We need the body of a load release, 50 a year, for a drone with a slung load. A 6 mm rope eye hangs on a sliding pin, at the origin of a flat mounting face that looks down. The rope normally bears 500 N, but rate the body for 1,000 N.

Four M6 screws come from above, 15 mm across and 20 mm along from the origin. Other screw heads, 3 mm high, stand under the face 110 mm along.

The pin's shank is 9.98 mm thick and 64 mm long; behind it comes a barrel 18 mm thick and 78 mm long. The pin runs in lined bushes, 12 mm outside and 15 mm long, and draws back 25 mm. A hand must reach the barrel's knob from below, always with the drone's batteries off. With the pin home, the actuator's face lies 182 mm behind its tip. The actuator pulls with 600 N, is 32 mm thick and is held by two M4 screws 42 mm apart. An M8 sensor looks at the barrel's front end from the side. Rain reaches everything.

Pin, bushes and actuator must share one line, so I mill the body from a single block of 7075-T6, 52 mm wide, 36 mm high and 192 mm long, and have it anodised against the rain.

In front is a fork with a 14 mm slot, whose lips are rounded by 5 mm so that they don't cut the rope. The pin's axis lies 23 mm below the mounting face. That leaves 12 mm over the pin for the rope's eye and keeps the actuator 7 mm below that face.

Two bushes carry the pin on either side of the slot, and a third guides it behind. Drawn back 25 mm, its tip stands 1 mm clear of the slot.

The barrel runs in a window of 40 x 111 mm, open below for the thumb and for rain to leave. When the actuator draws the pin, the gap between the barrel's rear end and the window's end closes from 26 mm to 1 mm, and 600 N would crush a finger there: so no hand goes in until the batteries are off. A cross groove, 16 mm wide and 4 mm deep, clears the screw heads. The sensor's 8 mm hole enters 3.5 mm behind the barrel's front end, so that it soon loses sight of a pin that moves.

CAD program (FreeCAD, mm):

```python
"""Release body. A fork whose pin carries the rope's eye and slides in three lined bushes, and behind it a cradle for the pin's barrel, open to the hand from below."""

import FreeCAD as App
import Part
from FreeCAD import Vector

PITCH = {3: 0.5, 4: 0.7, 5: 0.8, 6: 1, 8: 1.25, 10: 1.5}


def corners(x, y):
    return [(x, y), (-x, y), (-x, -y), (x, -y)]


SPREADER_BOLT_R = 110
RELEASE_W, RELEASE_H, RELEASE_FROM, RELEASE_SLOT, RELEASE_LIP = 52, 36, -27, 14, 5  # the fork's lips are rounded for the rope
RELEASE_SCREWS, ACTUATOR_SCREW, RELEASE_WEB = corners(15, 20), 21, 6
RELEASE_THREAD, ACTUATOR_THREAD = 13, 10
BOLT_DROP = 23
BOLT_TIP = -17
BOLT_L = 64
BOLT_STROKE = 25
BUSH_D = 12
LEAD_IN = 0.5
BARREL_FLOOR = 14
ROD_IN = 16
LATCH_SPRING = dict(wire=1.1, outer=11.6, active_coils=15, free_length=64, fitted_length=48)  # 12 N shut, 30 N open
SPRING_AT = BOLT_L + BARREL_FLOOR  # these count from the pin's tip
ROD_AT = SPRING_AT + LATCH_SPRING["fitted_length"]
BARREL_END = ROD_AT + ROD_IN
CRADLE_FROM, CRADLE_TO, CRADLE_W, CRADLE_R, BARREL_WAY = 40, BOLT_TIP + BARREL_END + BOLT_STROKE + 1, 40, 6, 19  # the window in which the barrel runs
RELEASE_TO, HEAD_RELIEF = CRADLE_TO + 14, (16, 4)  # a groove clears the screw heads under the mounting face
SENSOR_Y = BOLT_TIP + BOLT_L + 3.5
SENSOR_D = 8


def holes(shape, spots, way, d, depth):
    """Holes that go from their spots into the body."""
    return shape.cut([Part.makeCylinder(d / 2, depth, spot, way) for spot in spots])


def tapped(shape, spots, way, d, depth):
    """Blind threads, drilled three pitches deeper."""
    shape = holes(shape, spots, way, d, depth)
    return holes(shape, spots, way, d - PITCH[d], depth + 3 * PITCH[d])


def lead_in(shape, spots, way, d, size=LEAD_IN):
    """Chamfers the mouths of holes."""
    return shape.cut([Part.makeCone(d / 2 + size, d / 2, size, spot, way) for spot in spots])


def rounded_block(width, y_from, y_to, r):
    """A block under the mounting face with rounded upright edges."""
    block = Part.makeBox(width, y_to - y_from, RELEASE_H, Vector(-width / 2, y_from, -RELEASE_H))
    return block.makeFillet(r, [e for e in block.Edges if e.BoundBox.ZLength > RELEASE_H / 2])


FRONT = Vector(0, RELEASE_FROM, -BOLT_DROP)
RELEASE_END = Vector(0, RELEASE_TO, -BOLT_DROP)
ACTUATOR_SCREWS = [RELEASE_END + Vector(x, 0, 0) for x in (-ACTUATOR_SCREW, ACTUATOR_SCREW)]
BACKWARD, FORWARD = Vector(0, 1, 0), Vector(0, -1, 0)

body = rounded_block(RELEASE_W, RELEASE_FROM, RELEASE_TO, 2)
body = body.cut(rounded_block(CRADLE_W, CRADLE_FROM, CRADLE_TO, CRADLE_R))
body = body.cut(Part.makeBox(RELEASE_W, RELEASE_SLOT, RELEASE_H, Vector(-RELEASE_W / 2, -RELEASE_SLOT / 2, -RELEASE_WEB - RELEASE_H)))
lips = [
    e for e in body.Edges
    if e.BoundBox.XLength > RELEASE_W / 2
    and abs(e.CenterOfMass.z + RELEASE_H) < 0.01
    and abs(e.CenterOfMass.y) < RELEASE_SLOT
]
body = body.makeFillet(RELEASE_LIP, lips)
relief_l, relief_h = HEAD_RELIEF
body = body.cut(Part.makeBox(RELEASE_W, relief_l, relief_h, Vector(-RELEASE_W / 2, SPREADER_BOLT_R - relief_l / 2, -relief_h)))
body = holes(body, [FRONT], BACKWARD, BUSH_D, CRADLE_FROM - RELEASE_FROM)
body = lead_in(body, [FRONT], BACKWARD, BUSH_D)
body = holes(body, [RELEASE_END], FORWARD, BARREL_WAY, RELEASE_TO - CRADLE_TO)
body = lead_in(body, [RELEASE_END], FORWARD, BARREL_WAY)
body = holes(body, [Vector(RELEASE_W / 2, SENSOR_Y, -BOLT_DROP)], Vector(-1, 0, 0), SENSOR_D, RELEASE_W / 2)
body = tapped(body, ACTUATOR_SCREWS, FORWARD, 4, ACTUATOR_THREAD)
body = tapped(body, [Vector(x, y, 0) for x, y in RELEASE_SCREWS], Vector(0, 0, -1), 6, RELEASE_THREAD)

result = body.removeSplitter()
Part.show(result)
```
